Each lift rotor of a survey drone sits on an arm that is taken off for transport. A ring turned by hand pulls the arm against its boom and keeps it there.

Measured from the joint face, plus toward the rotor:

- Boom side: an outside thread M22 × 1 from −6 to −17 mm; behind −21 mm a 21 mm fairing; a pin head begins at −34 mm.
- Arm side: a flange 20.5 mm across from 0 to 3 mm, then an 18 mm tube. A pin head stands on the tube from 24 mm on.
- The ring stays on the arm, and must leave the thread before it meets that pin.
- The arm's spigot carries the 9 N·m of bending; the ring keeps the faces shut.
- It must not shake loose in rotor vibration.
- Mud and rain, −10 to 60 °C; 480 a year.

Turning suits a round part with an inside thread, and 6061-T6 is light and easy to machine. All features are cut or rolled about one axis.

The lip has an 18.4 mm bore. It slides on the 18 mm tube and bears on the 20.5 mm flange over about 64 mm². The M22 × 1 thread runs from −19 to −2 mm and so covers all 11 mm of the boom's thread. The collar is free after 13 mm of travel, and the pin on the arm allows 17.

A plain skirt of 23.2 mm bore reaches back to −31 mm. It covers the thread from mud and clears the fairing by 1.1 mm. The outside is 26 mm, which leaves 1.4 mm of wall at the skirt.

Against vibration, a groove in the lip takes an 18 × 1 O-ring. The groove is 19.6 mm across, so the 1 mm cord has 0.8 mm of room and drags on the arm.

Wet or muddy fingers would slip on an outside that is smooth over all 38 mm before the arm is tight. So it has a straight knurl of 1 mm pitch from −18 to 5 mm: 82 grooves, 0.4 mm deep, over at least 1.4 mm of wall. This band is turned to 25.7 mm, and rolling raises it to 26 mm. It is rolled while the bar is still solid, so that the thread stays round.

The part in CadQuery (millimetres):

```python
"""Arm collar. An O-ring 18 x 1 in its lip drags on the arm, so that it doesn't shake loose"""

import cadquery as cq

BOOM_D = 18
COLLAR_D, COLLAR_Z, COLLAR_THREAD = 26, (-31, 7), 22  # thread M22 x 1
FLANGE = (20.5, 3)
COLLAR_NUT = (-19, -2)
COLLAR_GROOVE, COLLAR_RING_Z = (19.6, 1.4), 5
KNURL_Z, KNURL_GROOVES, KNURL_DEEP = (-18, 5), 82, 0.4  # straight, pitch 1; rolled before the collar is bored

(low, high), r, thread, lip = COLLAR_Z, COLLAR_D / 2, COLLAR_THREAD / 2, BOOM_D / 2 + 0.2
begin, stop = COLLAR_NUT

# half section (radius, z)
outline = [
    (thread + 0.6, low),
    (r - 0.4, low),
    (r, low + 0.4),
    (r, high - 1),
    (r - 1, high),
    (lip, high),
    (lip, FLANGE[1]),
    (thread + 0.2, FLANGE[1]),
    (thread + 0.2, stop),
    (thread, stop),
    (thread, begin),
    (thread + 0.6, begin),
]

ring_groove = (
    cq.Workplane("XY")
    .workplane(offset=COLLAR_RING_Z - COLLAR_GROOVE[1] / 2)
    .circle(COLLAR_GROOVE[0] / 2)
    .extrude(COLLAR_GROOVE[1])
)

# a square bar on its edge cuts each groove
knurl = (
    cq.Workplane("XY")
    .workplane(offset=KNURL_Z[0])
    .polarArray(r, 180 / KNURL_GROOVES, 360, KNURL_GROOVES)
    .polygon(4, 2 * KNURL_DEEP)
    .extrude(KNURL_Z[1] - KNURL_Z[0])
)

collar = (
    cq.Workplane("XZ")
    .polyline(outline)
    .close()
    .revolve(360, (0, 0, 0), (0, 1, 0))
    .cut(ring_groove)
    .cut(knurl)
)

result = collar
```
